A plunger magnet needs a fixed pole at the top of its coil, to shorten the air gap and strengthen the pull. Depths are below the underside of the magnet's steel top plate.

- The pole hangs under that plate, inside a brass tube of 30 mm bore.
- One M8 x 20 countersunk screw comes down through the plate on the axis and reaches 10 mm deep.
- The plunger, 29.8 mm across with a flat top, normally stops 13.1 mm deep. When the drive's rubber stops give way, it rises to 11.0 mm.
- It must never strike the pole, since the stops are there to take the blow.
- Pull between plunger and pole: about 1,000 N, in pulses.
- Yearly number: 6,000.

The closer the pole comes, the stronger the plunger's last pull. The limit is the plunger's highest point, 11.0 mm deep. A pole 10.5 mm long keeps 0.5 mm there and 2.6 mm at the normal end of the stroke.

It is a plain disc of soft mild steel, which carries flux well and costs little. Turning from bar gives the flat faces and a diameter of 29.9 mm. That fills the 30 mm tube, yet slides in at assembly.

The M8 thread runs right through. This is simpler than a blind hole, and the screw uses 10 mm of it, ending 0.5 mm inside the lower face, so it can't touch the plunger. Both rims have 0.5 mm chamfers to find the tube. The two ends are alike. Zinc plating keeps rust out of the tube.

The model, in CadQuery:

```python
"""Magnet core."""

import cadquery as cq

LEAD_IN = 0.5
PLUNGER_DIA = 30
CORE_L = 10.5

core = (
    cq.Workplane("XY")
    .circle((PLUNGER_DIA - 0.1) / 2)
    .extrude(-CORE_L)
    .edges("%CIRCLE")
    .chamfer(LEAD_IN)
    .faces(">Z")
    .workplane()
    .hole(8)
)

result = core
```
